For the grab's closing rams I need the rod between eye and piston; 400 a year.

Measure from the eye's flat end face. The eye is S355, 62 mm wide there, with a 12 mm centring hole 12 mm deep, and the joint must carry the rod's whole force. The piston's near face sits at 342 mm. The piston is 45 mm long: its bore is 37 mm for the first 15 mm, where an O-ring seals on the rod, then M36x2 to the end. Nothing may stand out beyond it. Between eye and piston the rod slides through seals and a guide made for 50 mm.

It pushes with 223 kN and pulls with 154 kN, with up to 784 mm between the ram's pins. Wet stone dust settles on it.

The rod needs strength at its thread and a hard, smooth surface against dust, so it is 42CrMo4, turned, ground and chromed to 49.95 mm. Pushing gives 114 MPa. As a column over the full 784 mm it buckles at about 1,015 kN, 4.5 times the load.

At the eye, an 11.9 mm pilot centres the rod. Behind it a 45° bevel runs from 16 mm up to the full diameter, so that the weld fills nearly the whole section. 42CrMo4 hardens and cracks beside a cold weld, so the rod's end and the eye are heated to about 250 °C before welding and cool slowly after it.

At the piston, a shoulder at 342 mm leads to a 36.9 mm seat for the O-ring and an M36x2 thread, which ends 1 mm inside the piston. The thread is tightened to about 200 kN, more than the 154 kN pull, so the joint never opens. The relief beside the thread is a full round with a 33 mm floor. Preload gives 234 MPa there, and a sharp groove would raise it.

The model, in FreeCAD:

```python
"""Piston rod. Z = 0 is the axis of the eye's pin; the eye's flat end face lies at Z = 70."""

import FreeCAD as App
import Part
from FreeCAD import Vector

ROOT_FACE = 2
ROD_D = 50
PISTON_LENGTH, PISTON_SEAT, ROD_THREAD = 45, (37, 14), (36, 2)
ROD_SHOULDER = 412  # the piston's near face, 342 mm from the eye's end face
EYE_TOP = 70
ROD_SPIGOT = (12, 10)


def turned(outside):
    """The half section inside a turned contour (d, z), ready to revolve about Z."""
    contour = [(0, outside[0][1]), *outside, (0, outside[-1][1])]
    points = [Vector(d / 2, 0, z) for d, z in contour]
    return Part.Face(Part.makePolygon(points + points[:1]))


ROD_END = ROD_SHOULDER + PISTON_LENGTH - 1
ROD_THREAD_FOOT = ROD_SHOULDER + PISTON_SEAT[1]
ROD_GROUND_D = ROD_D - 0.05
ROD_SEAT_D = PISTON_SEAT[0] - 0.08
ROD_SPIGOT_D = ROD_SPIGOT[0] - 0.1
ROD_SPIGOT_END = EYE_TOP - ROD_SPIGOT[1]
ROD_ROOT_D = ROD_SPIGOT[0] + 2 * ROOT_FACE
ROD_WELD = (ROD_D - ROD_ROOT_D) / 2  # bevelled down to the pilot, so that the weld to the eye fills the section
ROD_CONTOUR = [
    (ROD_SPIGOT_D - 2, ROD_SPIGOT_END),
    (ROD_SPIGOT_D, ROD_SPIGOT_END + 1),
    (ROD_SPIGOT_D, EYE_TOP),
    (ROD_ROOT_D, EYE_TOP),
    (ROD_GROUND_D, EYE_TOP + ROD_WELD),
    (ROD_GROUND_D, ROD_SHOULDER - 3),
    (ROD_D - 1.6, ROD_SHOULDER),
    (ROD_SEAT_D, ROD_SHOULDER),
    (ROD_SEAT_D, ROD_THREAD_FOOT - 1),
    (ROD_THREAD[0], ROD_THREAD_FOOT),
    (ROD_THREAD[0], ROD_END - 1.5),
    (ROD_THREAD[0] - 3, ROD_END),
]

# A turned groove: its floor's diameter, its middle and its width.
RELIEF_D, RELIEF_Z, RELIEF_WIDTH = ROD_THREAD[0] - 3, ROD_THREAD_FOOT + 2, 4  # a full round

rod = turned(ROD_CONTOUR).revolve(Vector(0, 0, 0), Vector(0, 0, 1), 360)
relief = Part.makeTorus((RELIEF_D + RELIEF_WIDTH) / 2, RELIEF_WIDTH / 2, Vector(0, 0, RELIEF_Z))
rod = rod.cut(relief)

result = rod
Part.show(result)
```
